- Pressure shell of a hand-worked DN100 gate valve; it seats and guides a rubber-covered wedge.
- Datum: pipe axis (Y) crosses stem axis (Z); X lies across.
- Pipe: 100 mm bore; flanges to EN 1092-2 PN16, 229 mm face to face, 220 across, 19 thick, raised face 156 × 3, eight 19 mm holes on 180, off the centre lines.
- Wedge, shut: 113 mm wide, sole at z = −50.6, faces leaning 7° and 9.6 mm from mid-plane at z = −50. It wants 0.85 mm of squeeze and lifts 102 mm.
- Two guide shoes on it: 14 mm wide, tips at x = ±67, z = −31 to 15.
- Bonnet: flat joint at z = 119, M10 screws at (±67, ±35) and (0, ±44) reaching 15 mm in; a 4 mm rubber cord seals along a 151 × 65 mm oblong.
- Loads: 24 bar test, 14 kN down and 12.6 kN along the pipe from the wedge.
- Damp rooms, water to 70 °C; 4,000 a year.

The shell needs a curved waterway, a tapered pocket and two grooves in one tight piece, so it is sand cast in ductile iron, on its side round one core, and epoxy coated.

The pocket is 116 × 48 mm, oblong like the wedge, which keeps room behind the flanges for pipe bolts. Its seats stand 9 mm from mid-plane at z = −50. That gives 0.6 mm of squeeze, and 0.25 mm of coating brings it to 0.85. Rubber forgives a cast surface, so the seats aren't machined. Their edge at the bore is rounded R2 to spare the rubber.

The guide grooves are 15.5 mm wide and flare to 22.5 mm over the top 12 mm, so the shoes find them from 4 mm aside. The pipe wall is 5.5 mm: 2.4 × 50 / 5.5 = 22 MPa at test.

The top flange is 18 mm thick at mid-length, tapped for the screws, with a gasket groove 5.5 × 3 mm. Casting draft leaves the pipe flanges 20 mm thick at the parting and 17.7 mm at the sides, off the nominal 19.

CAD program (CadQuery, mm):

```python
"""Body."""

import cadquery as cq
from math import hypot, radians, tan

DRAFT = 1.2
LENGTH = 229  # face to face, EN 558 series 3
FLANGE_D, FLANGE_T, FACE_D, FACE_H = 220, 19, 156, 3  # EN 1092-2, DN100 PN16
BOLT_CIRCLE, BOLT_HOLE, BOLTS = 180, 19, 8
RING_DS, RING_W, RING_DEPTH = (112, 126, 140), 6.5, 0.3
BORE, PIPE_D, MOUTH_D, MOUTH_L = 100, 111, 108, 14
CHEST = [(-12, 69, 24, 18), (114, 69, 34, 18)]  # z, half length, half width, corner
JOINT, TOP_T = 119, 18
COVER = (83, 57, 16, 6.5)  # half length, half width, corner, slant
SCREW_AT = [(x, side * y) for x, y in ((-67, 35), (0, 44), (67, 35)) for side in (-1, 1)]
SCREW_D = 10
GASKET_BENDS = [(side * x, side * y) for side in (1, -1) for x, y in ((63.5, 8.5), (49, 20.5), (-49, 20.5), (-63.5, 8.5))]  # their centres
GASKET_R = 12
GROOVE_W = 5.5
GROOVE_DEPTH = 3
POCKET_X, POCKET_Y, POCKET_R, POCKET_CORNER, WALL = 58, 24, 42, 12, 6
SEAT_Y, SEAT_ANGLE, SEAT_FILLET, SEAT_EDGE = 9, 7, 3, 2
GUIDE_X, GUIDE_W, GUIDE_BOTTOM, GUIDE_CORNER, FLARE_W, FLARE_H = 68, 15.5, -34, 2, 3.5, 12
GUIDE_RIB = [(z, GUIDE_X + WALL - 0.5, 15, 8) for z in (GUIDE_BOTTOM - WALL, CHEST[-1][0])]


def oblong(half_x, half_y, corner, slant=DRAFT):
    """A long hexagon with round ends, widest at x = 0, where the moulds part."""
    end = half_y - half_x * tan(radians(slant))
    points = [(half_x, end), (0, half_y), (-half_x, end), (-half_x, -end), (0, -half_y), (half_x, -end)]
    return cq.Sketch().polygon([*points, points[0]]).vertices("<X or >X").fillet(corner)


def lofted(rows):
    """A smooth solid through oblongs, one for each row."""
    sections = [oblong(*sizes).moved(cq.Location(cq.Vector(0, 0, z))) for z, *sizes in rows]
    return cq.Workplane().placeSketch(*sections).loft()


def drafted(low, high):
    """A wide slab, from z = low to high at x = 0, that thins toward both ends so that it leaves the sand."""
    drop = 120 * tan(radians(DRAFT))
    points = [(0, low), (120, low + drop), (120, high - drop), (0, high), (-120, high - drop), (-120, low + drop)]
    section = cq.Sketch().polygon([*points, points[0]]).vertices("<Y or >Y").fillet(150)
    return cq.Workplane("XZ").placeSketch(section).extrude(120, both=True)


def seat_y(z):
    """Half the gap between the two seats at height z."""
    return SEAT_Y + (z + BORE / 2) * tan(radians(SEAT_ANGLE))


def trough(half, low, top, corner):
    """An upright outline with a flat floor and two round lower corners."""
    points = [(-half, low), (half, low), (half, top), (-half, top)]
    return cq.Sketch().polygon([*points, points[0]]).vertices("<Y").fillet(corner)


def gasket_path(grow=0):
    """The middle line of the gasket, or a line so much outside it."""
    return cq.Workplane(origin=(0, 0, JOINT)).polyline(GASKET_BENDS).close().offset2D(GASKET_R + grow)


def body_outside():
    """Chest, top flange, pipe and end flanges as a solid."""
    end = LENGTH / 2
    flange = (
        cq.Workplane(origin=(0, 0, end - FLANGE_T - 2))
        .circle(FLANGE_D / 2)
        .extrude(FLANGE_T + 2 - FACE_H)
        .faces(">Z")
        .workplane()
        .circle(FACE_D / 2)
        .extrude(FACE_H)
        .intersect(drafted(end - FLANGE_T - 1, end + 10))
    )
    flange = flange.edges().filter(lambda e: e.geomType() != "LINE" and e.Center().z < end - FLANGE_T + 2).fillet(2)

    body = (
        cq.Workplane(origin=(0, 0, JOINT))
        .placeSketch(oblong(*COVER))
        .extrude(-TOP_T)
        .intersect(drafted(JOINT - TOP_T, JOINT + 10))
        .union(lofted(CHEST))
    )
    under_cover = cq.selectors.BoxSelector((-72, -38, JOINT - TOP_T - 2), (72, 38, JOINT - TOP_T + 4), boundingbox=True)
    body = body.edges(under_cover).fillet(5)
    body = body.faces("<Z").edges().fillet(5)
    for angle in (90, -90):
        body = body.union(flange.rotate((0, 0, 0), (1, 0, 0), angle))

    pipe_l = LENGTH - FLANGE_T
    pipe_plane = cq.Plane(origin=(0, pipe_l / 2, 0), xDir=(0, 0, -1), normal=(0, -1, 0))
    body = body.union(cq.Workplane(pipe_plane).circle(PIPE_D / 2).extrude(pipe_l))

    def round_pipe(e):
        """Whether the edge is where the pipe meets the chest or a flange."""
        points = (e.startPoint(), e.positionAt(0.5), e.endPoint())
        on_pipe = all(abs(hypot(p.x, p.z) - PIPE_D / 2) < 0.01 for p in points)
        return on_pipe and (e.geomType() != "LINE" or e.Center().z > -BORE / 2)

    body = body.edges().filter(round_pipe).fillet(5)
    # the bead where the moulds part
    body = body.union(cq.Workplane("XZ", origin=(0, pipe_l / 2, PIPE_D / 2 - 1)).circle(1.5).extrude(pipe_l))

    belt = (  # round the lower half of the pocket
        cq.Workplane("XZ")
        .placeSketch(trough(POCKET_X + WALL, -BORE / 2 - WALL - 1, BORE / 2, POCKET_R + WALL + 1))
        .extrude(seat_y(CHEST[0][0]) + WALL, both=True)
        .edges("not(|Y or >Z)")
        .fillet(9)
    )
    ribs = lofted(GUIDE_RIB).faces("<Z").edges().fillet(7)  # over the guide grooves
    return body.union(belt).union(ribs)


def body_room():
    """The waterway, the tapered pocket of the wedge and its two guide grooves."""
    end, top, low = LENGTH / 2, JOINT + 10, -BORE / 2
    knee = low + (POCKET_Y - SEAT_Y) / tan(radians(SEAT_ANGLE))
    right = [(seat_y(low - 5), low - 5), (POCKET_Y, knee), (POCKET_Y, top)]
    points = right + [(-y, z) for y, z in right[::-1]]
    section = cq.Sketch().polygon([*points, points[0]]).vertices(">>Y[1]").fillet(50)
    taper = cq.Workplane("YZ").placeSketch(section).extrude(POCKET_X + 5, both=True)

    outline = trough(POCKET_X, low, top, POCKET_R)
    room = (
        cq.Workplane("XZ")
        .placeSketch(outline)
        .extrude(POCKET_Y + 5, both=True)
        .intersect(taper)
        .edges("%ELLIPSE")
        .fillet(SEAT_FILLET)
    )
    room = room.intersect(
        cq.Workplane(origin=(0, 0, top))
        .rect(2 * POCKET_X, 2 * POCKET_Y)
        .extrude(low - top - 5)
        .edges("|Z")
        .fillet(POCKET_CORNER)
    )

    upper = [(BORE / 2, end - MOUTH_L), (MOUTH_D / 2, end), (0, end)]
    points = [(x, -y) for x, y in upper[::-1]] + upper
    half = cq.Sketch().polygon([*points, points[0]]).vertices(">>X[1]").fillet(50)
    waterway = cq.Workplane().placeSketch(half).revolve(360, (0, 0, 0), (0, 1, 0))

    lips = (  # the rounded edges between the bore and the seats
        taper.union(cq.Workplane("XZ").circle(BORE / 2).extrude(POCKET_Y + 3, both=True))
        .edges("%ELLIPSE")
        .fillet(SEAT_EDGE)
    )
    near_bore = outline.reset().circle(BORE / 2 + SEAT_EDGE + 1, mode="i")
    lips = lips.intersect(cq.Workplane("XZ").placeSketch(near_bore).extrude(POCKET_Y + 5, both=True))

    # flared at the joint, to lead the shoes in
    side, mouth = GUIDE_W / 2, GUIDE_W / 2 + FLARE_W
    right = [(side, GUIDE_BOTTOM), (side, JOINT - FLARE_H), (mouth, JOINT), (mouth, top)]
    guides = (
        cq.Workplane("YZ")
        .polyline(right + [(-y, z) for y, z in right[::-1]])
        .close()
        .extrude(GUIDE_X, both=True)
        .edges()
        .filter(lambda e: (e.Center().z < top - 1 and abs(e.Center().x) > 1) or e.Center().z < low / 2)
        .fillet(GUIDE_CORNER)
    )
    return room.union(waterway).union(lips).union(guides)


end = LENGTH / 2
body = body_outside().cut(body_room())

for y in (-end, end - FLANGE_T - 2):
    body = body.cut(
        cq.Workplane("XZ", origin=(0, y, 0))
        .polarArray(BOLT_CIRCLE / 2, 180 / BOLTS, 360, BOLTS)
        .circle(BOLT_HOLE / 2)
        .extrude(-FLANGE_T - 2)
    )

for d in RING_DS:  # shallow rings that bite into the pipe's gasket
    ring = (
        cq.Workplane()
        .polyline([(d / 2, end), (d / 2 + RING_DEPTH, end - RING_DEPTH), (d / 2 + RING_W, end)])
        .close()
        .revolve(360, (0, 0, 0), (0, 1, 0))
    )
    body = body.cut(ring).cut(ring.mirror("XZ"))

groove = gasket_path(GROOVE_W / 2).extrude(-GROOVE_DEPTH).cut(gasket_path(-GROOVE_W / 2).extrude(-GROOVE_DEPTH))
body = body.cut(groove)

screws = cq.Workplane(origin=(0, 0, JOINT)).pushPoints(SCREW_AT).circle(SCREW_D / 2).extrude(-TOP_T - 3)
result = body.cut(screws)
```
